This is the rear half of an MPO adapter; its datum is the axis at the optical plane, z towards the mouth at 10.1 mm, x towards the key. An IEC 61754-7 connector needs a channel 5.05 (x) by 9.7 mm, a 2.6 mm key slot out to x = 3.3 and, from z = 8.3, a pocket 8 x 12.65 mm; two latch arms, 2.4 mm wide with outer faces at y = ±5.48, swing out 0.42 mm at z = 8.3 and pass 45 N on through tees 4.4 x 0.7 x 1.5 mm, starting at y = ±5.2 and z = 0.05, each with a 0.2 mm rib outside. The front half enters to z = 0 with an end 1.5 mm long, 7.6 x 12.4 mm but 7.26 x 12.06 over its first 0.3, centred at x = -0.25, and a wall with a 9.7 x 13.1 mm cutout stops this part at z = -1.5. Make 240,000 a year, V-0, for -40 to +75 °C.

PBT-GF30 V-0 suits the fire and temperature demands, and injection moulding suits the number. Because the latches are separate, the port has no undercut: its channel and arm slots widen towards the mouth with 0.5° of draft, its pocket is straight but only 1.8 mm deep, and one straight core forms it.

The flange is 14.6 mm high and 3 mm thick, so it catches the wall by 0.75 mm above and below the cutout. Its socket is 7.3 x 12.1 mm. The front half's end is thus 0.15 mm tight a side, which is the melt for an ultrasonic shear weld, and the off-centre position refuses a front half turned the wrong way. The tee seats are 0.8 mm deep in y, so each 0.2 mm rib is crushed by 0.1.

The body tapers from 9.6 x 13.1 mm to 9.45 x 12.95 at the mouth. There the pocket would leave only 0.15 mm of wall at the middle of each narrow side, so I cut a 2.6 mm wide notch, 2.1 mm deep, at both places.

CAD program (CadQuery, mm):

```python
"""Rear housing."""

import cadquery as cq
from math import radians, sqrt, tan

DRAFT = 0.5
BODY_R = 0.3
MOUTH = 10.1
FLANGE_H, FLANGE_T, FLANGE_R = 14.6, 3, 1
ROOT_W, ROOT_H = 9.6, 13.1  # the rear body is drafted from these down to its mouth
NOTCH_W, NOTCH_L, NOTCH_ARCH = 2.6, 2.1, 0.3
SEAM = FLANGE_T / 2
SOCKET_W, SOCKET_H, SOCKET_R = 7.3, 12.1, 1  # takes the front housing's spigot
SOCKET_X = 0.25  # off centre, so that the halves meet only with their keys opposed
POCKET_W, POCKET_D, POCKET_DEPTH = 8, 12.65, 1.8  # takes the 12.4 x 7.7 sleeve; shallow in this short adapter
CHANNEL_W, CHANNEL_D, KEY_W, KEY_REACH = 5.05, 9.7, 2.6, 3.3
MOUTH_LEAD, CHANNEL_LEAD = 0.2, 0.4
FLOOR = MOUTH - POCKET_DEPTH
SLOT_SPANS = ((0, 11), (3.2, 11.15), (6.5, 11.55), (FLOOR, 12))  # z and span: the slots follow the spread arms
ARM_W = 2.4
TEE_W, TEE_T, TEE_L, TEE_Y, LATCH_PLAY = 4.4, 0.7, 1.5, 5.2, 0.1


def arch(width, top, bottom):
    """An upright outline with an arched lower end."""
    x, spring = width / 2, bottom + NOTCH_ARCH
    return (
        cq.Workplane("XZ")
        .moveTo(-x, spring)
        .lineTo(-x, top)
        .lineTo(x, top)
        .lineTo(x, spring)
        .threePointArc((0, bottom), (-x, spring))
        .close()
    )


def channel_outline(z, spread):
    """The guide channel and key slot at a height, widened all round by the spread."""
    x, r = CHANNEL_W / 2 + spread, CHANNEL_D / 2 + spread
    y = sqrt(r**2 - x**2)
    key_x, key_y = KEY_REACH + spread, KEY_W / 2 + spread
    return (
        cq.Workplane("XY", origin=(0, 0, z))
        .moveTo(x, -y)
        .lineTo(x, -key_y)
        .lineTo(key_x, -key_y)
        .lineTo(key_x, key_y)
        .lineTo(x, key_y)
        .lineTo(x, y)
        .threePointArc((0, r), (-x, y))
        .lineTo(-x, -y)
        .threePointArc((0, -r), (x, -y))
        .close()
        .val()
    )


def port():
    """The room inside one end of an adapter."""
    # guide channel and key slot
    lead_z = FLOOR - CHANNEL_LEAD
    spread = lead_z * tan(radians(DRAFT))
    channel = cq.Solid.makeLoft(
        [
            channel_outline(0, 0),
            channel_outline(lead_z, spread),
            channel_outline(FLOOR, spread + CHANNEL_LEAD),
        ],
        True,
    )
    # slots for the latch arms
    slots = cq.Solid.makeLoft(
        [
            cq.Workplane("XY", origin=(0, 0, z))
            .rect(ARM_W + LATCH_PLAY + 2 * z * tan(radians(DRAFT)), span)
            .val()
            for z, span in SLOT_SPANS
        ],
        True,
    )
    # sleeve pocket
    pocket = (
        cq.Workplane("XY", origin=(0, 0, FLOOR))
        .circle(POCKET_D / 2)
        .extrude(POCKET_DEPTH)
        .intersect(
            cq.Workplane("XY", origin=(0, 0, FLOOR))
            .rect(POCKET_W, 2 * POCKET_D)
            .extrude(POCKET_DEPTH)
        )
    )
    # notches, where the pocket would leave only 0.15 mm of wall
    notches = arch(NOTCH_W, MOUTH, MOUTH - NOTCH_L).extrude(ROOT_H / 2, both=True)
    return cq.Workplane(obj=channel).union(cq.Workplane(obj=slots)).union(pocket).union(notches)


def pocket_sides(housing):
    """The two straight edges of the sleeve pocket at a mouth."""
    return (
        housing.edges("|Y")
        .edges(">Z")
        .filter(lambda e: abs(abs(e.Center().x) - POCKET_W / 2) < 0.01)
    )


def socket():
    """The room in the flange for the spigot and, under it, for the tees of the latch strips."""
    spigot_room = (
        cq.Workplane("XY", origin=(-SOCKET_X, 0, 0))
        .rect(SOCKET_W, SOCKET_H)
        .extrude(-SEAM)
        .edges("|Z")
        .fillet(SOCKET_R)
    )
    tee_room = (
        cq.Workplane("XY")
        .rarray(1, 2 * TEE_Y + TEE_T + LATCH_PLAY, 1, 2)
        .rect(TEE_W + LATCH_PLAY, TEE_T + LATCH_PLAY)
        .extrude(TEE_L + LATCH_PLAY)
    )
    return spigot_room.union(tee_room)


flange = (
    cq.Workplane("XY")
    .box(ROOT_W, FLANGE_H, FLANGE_T)
    .edges("|Z")
    .fillet(FLANGE_R)
)
body = (
    cq.Workplane("XY", origin=(0, 0, SEAM))
    .placeSketch(cq.Sketch().rect(ROOT_W, ROOT_H).vertices().fillet(BODY_R))
    .extrude(MOUTH - SEAM, taper=DRAFT)
)
housing = flange.union(body).cut(port()).cut(socket())

result = pocket_sides(housing).chamfer(MOUTH_LEAD)
```
